Inside a camera drone a removable floor carries two 1.02 kg batteries, 62 x 155 mm, centred 68 mm either side of the hull's centre, and the flight electronics between them. From that centre, y toward the tail, it rests on a frame above M4 pillars at 118 mm radius every 90°, over M6 screw heads of 10.5 mm midway between them. Straps 20 mm wide pass at y = ±45; 16 mm grommets sit at (±28.5, 0), (±11.5, -36) and (12, 36), and an M4 aerial post at (-9, 56). Two battery sockets, 28 x 14 mm and 19 mm high with flanges of 48 x 18 mm, at (±52, -93) with M3 screws 39 mm apart, must come out with their leads attached, and motor leads rise at 131 mm radius on eight spokes from 22.5°. A full climb puts 25 N on each battery; the floor goes in past a catch at 141.5 mm radius, and 200 are needed a year.

What shapes this plate is the wiring: almost everything that crosses it must go in and out without being unsoldered. It is 1.5 mm 6061, laser-cut, 138 mm in radius, so it drops past the catch with 3.5 mm to spare.

Six notches, 22 mm wide and reaching in to 120 mm radius, let the motor leads stand while the plate is lowered round them. On the two spokes nearest the nose they stand in the battery sockets' openings, which are 28.4 mm wide and run out to the rim. That leaves 31 mm between the motor leads and each opening's inner edge, so a battery socket comes up there on end, 18 x 19 mm, on its own leads, and is then laid flat. Its screws go into nuts clinched in 4.2 mm holes.

Strap slots of 5 x 24 mm lie right beside the batteries, so the straps pull straight down. Holes of 12.5 mm clear the M6 heads, and the plate lies flat.

Under the batteries, eighteen slots of 40 x 10 mm take out about 28 g. Three smaller ones lie at the centre.

CAD program (CadQuery, mm):

```python
"""Deck."""

import math
import cadquery as cq

ARMS = 8
ARM_ANGLES = [22.5 + 45 * k for k in range(ARMS)]
M4_CLEAR = 4.5
PILLAR_R = 118
M6_HEAD_ROOM = 12.5
CLINCH_HOLE = 4.2
DECK_R, DECK_T, DECK_NOTCH_R, DECK_NOTCH_W = 138, 1.5, 131, 22
BATTERY = (62, 155, 50)
BATTERY_X = 68
STRAP_W, STRAP_T, STRAP_Y = 20, 1.5, 45
PACK_PLUG = (28, 14)
PACK_AT = (52, -93)
PACK_HOLES = 39
SIDE_WAY_X = 28.5
END_WAYS = [(-11.5, -36), (11.5, -36), (12, 36)]
DECK_WAY_D = 16
DECK_WAYS = [(-SIDE_WAY_X, 0), (SIDE_WAY_X, 0), *END_WAYS]
POST_AT = (-9, 56)


def polar(r, angle):
    return r * math.cos(math.radians(angle)), r * math.sin(math.radians(angle))


DECK_PILLARS, BOW_PILLARS = ([polar(PILLAR_R, first + 90 * k) for k in range(4)] for first in (0, 45))
PACK_SCREWS = [(s * PACK_AT[0] + n * PACK_HOLES / 2, PACK_AT[1]) for s in (-1, 1) for n in (-1, 1)]

strap_x = BATTERY[0] / 2 + STRAP_T

# ways for the motor leads
deck = (
    cq.Workplane("XY")
    .circle(DECK_R)
    .extrude(DECK_T)
    .polarArray(DECK_NOTCH_R + 10, ARM_ANGLES[0], 360, ARMS)
    .slot2D(20 + DECK_NOTCH_W, DECK_NOTCH_W)
    .cutBlind(DECK_T)
)

# open to the rim, so that the pack sockets go in and out on their leads
pack_top = PACK_AT[1] + PACK_PLUG[1] / 2 + 0.2
pack_ways = (
    cq.Workplane("XY")
    .pushPoints([(s * PACK_AT[0], pack_top - DECK_R / 2) for s in (-1, 1)])
    .rect(PACK_PLUG[0] + 0.4, DECK_R)
    .extrude(DECK_T)
    .edges("|Z")
    .fillet(1)
)
deck = (
    deck.cut(pack_ways)
    .edges("|Z")
    .filter(lambda e: abs(math.hypot(e.Center().x, e.Center().y) - DECK_R) < 0.01 and abs(e.Center().y) > 1)
    .fillet(3)
)

for x in (-BATTERY_X, BATTERY_X):
    straps = (
        cq.Workplane("XY", origin=(x, 0, 0))
        .rarray(2 * strap_x, 2 * STRAP_Y, 2, 2)
        .rect(5, STRAP_W + 4)
        .extrude(DECK_T)
        .edges("|Z")
        .fillet(1.5)
    )
    slots = cq.Workplane("XY", origin=(x, 0, 0)).rarray(16, 48, 3, 3).slot2D(40, 10, 90).extrude(DECK_T)
    deck = deck.cut(straps).cut(slots)

deck = deck.cut(cq.Workplane("XY").rarray(12, 1, 3, 1).slot2D(32, 7, 90).extrude(DECK_T))

for places, d in ((DECK_PILLARS + [POST_AT], M4_CLEAR), (BOW_PILLARS, M6_HEAD_ROOM), (PACK_SCREWS, CLINCH_HOLE), (DECK_WAYS, DECK_WAY_D)):
    deck = deck.cut(cq.Workplane("XY").pushPoints(places).circle(d / 2).extrude(DECK_T))

result = deck
```
